A technician must be able to switch off and padlock a truck's battery from outside, through an 80 mm hole in the side of the hood. Your part carries the isolator switch behind that hole.

Datums: the front face of the steel rear panel, and the hood's inner face.
- The handle's axis lies 60 mm ahead of the panel, square to the hood.
- The switch is 70 mm wide, 50 deep and, over its ears, 104 high. It has two ears for M4 screws, 45 mm above and below the axis. Its 40 mm handle reaches 24 mm out from the mounting face and must end 3 mm inside the hood.
- A tube collar, 100 mm outside and 20 long, is welded on round the handle to wall the well off. It also ends 3 mm inside the hood.
- The panel can be tapped M5.

Allow for a hand that leans on the handle with 200 N. One per truck, 200 a year.

The switch faces sideways and the panel faces forward, so the bracket is an angle: 4 mm S235, laser-cut, bent once with a 4 mm inner radius, and zinc-plated with its collar on. The thickness fits the stack, since handle and collar differ by 24 − 20 = 4 mm and so end level.

The wall is 116 long and 150 high, which takes the 100 mm collar on its flat, 2 mm clear of the bend. A hole of 42 passes the handle. Two M4 threads, 45 above and below it, hold the switch from behind, so no nuts are needed.

A push of 200 N acts 60 mm from the panel: 12 N·m on 150 × 4² / 6 = 400 mm³, or 30 MPa at the bend. The foot is 60 wide and has two 5.5 holes, 128 apart. They lie above and below the switch, where a key reaches them from the front.

The model, in CadQuery:

```python
"""Isolator bracket. An angle on the rear panel, whose front face is x = -4; forward is -x.
The hood's inner face is y = 388. z is up, and the handle's axis lies at z = 800."""

import cadquery as cq

HALF = 390
HOOD_T = 2
FRAME_PLAY = 3
FRAME_HALF = HALF - HOOD_T - FRAME_PLAY
PANEL_T = 4
EAR = 7
ISOLATOR_X = -64
ISOLATOR_Z = 800
ISOLATOR_HANDLE = 40
ISOLATOR_REACH = 20
ISOLATOR_Y, ISOLATOR_BRACKET = FRAME_HALF - ISOLATOR_REACH, (116, 60, 150)  # its bracket: face, and wall, foot and height
ISOLATOR_SCREWS = [(ISOLATOR_Y - 40, ISOLATOR_Z + rise) for rise in (-64, 64)]
ISOLATOR_HEIGHT = 76
CLEAR = {3: 3.4, 4: 4.5, 5: 5.5, 6: 6.6, 8: 9, 10: 11, 12: 13.5, 20: 21}
SIDES = (-1, 1)

# Where the screws of the isolator stand
unit_holes = [(ISOLATOR_X, ISOLATOR_Z + side * (ISOLATOR_HEIGHT / 2 + EAR)) for side in SIDES]

wall, foot, height = ISOLATOR_BRACKET
back, inside = -PANEL_T, -2 * PANEL_T
bend = 2 * PANEL_T  # outer radius; the inner one is PANEL_T

face_plane = cq.Workplane("XZ", origin=(0, ISOLATOR_Y, 0))
foot_plane = cq.Workplane("YZ", origin=(back, 0, 0))

result = (
    cq.Workplane("XY", origin=(0, 0, ISOLATOR_Z))
    .moveTo(back, ISOLATOR_Y - foot)
    .lineTo(back, ISOLATOR_Y - bend)
    .tangentArcPoint((back - bend, ISOLATOR_Y), relative=False)
    .lineTo(back - wall, ISOLATOR_Y)
    .lineTo(back - wall, ISOLATOR_Y - PANEL_T)
    .lineTo(back - bend, ISOLATOR_Y - PANEL_T)
    .tangentArcPoint((inside, ISOLATOR_Y - bend), relative=False)
    .lineTo(inside, ISOLATOR_Y - foot)
    .close()
    .extrude(height / 2, both=True)
    .copyWorkplane(face_plane)
    .pushPoints([(ISOLATOR_X, ISOLATOR_Z)])
    .circle((ISOLATOR_HANDLE + 2) / 2)
    .cutBlind(PANEL_T)
    .copyWorkplane(face_plane)
    .pushPoints(unit_holes)
    .circle(4 / 2)
    .cutBlind(PANEL_T)
    .copyWorkplane(foot_plane)
    .pushPoints(ISOLATOR_SCREWS)
    .circle(CLEAR[5] / 2)
    .cutBlind(-PANEL_T)
)
```
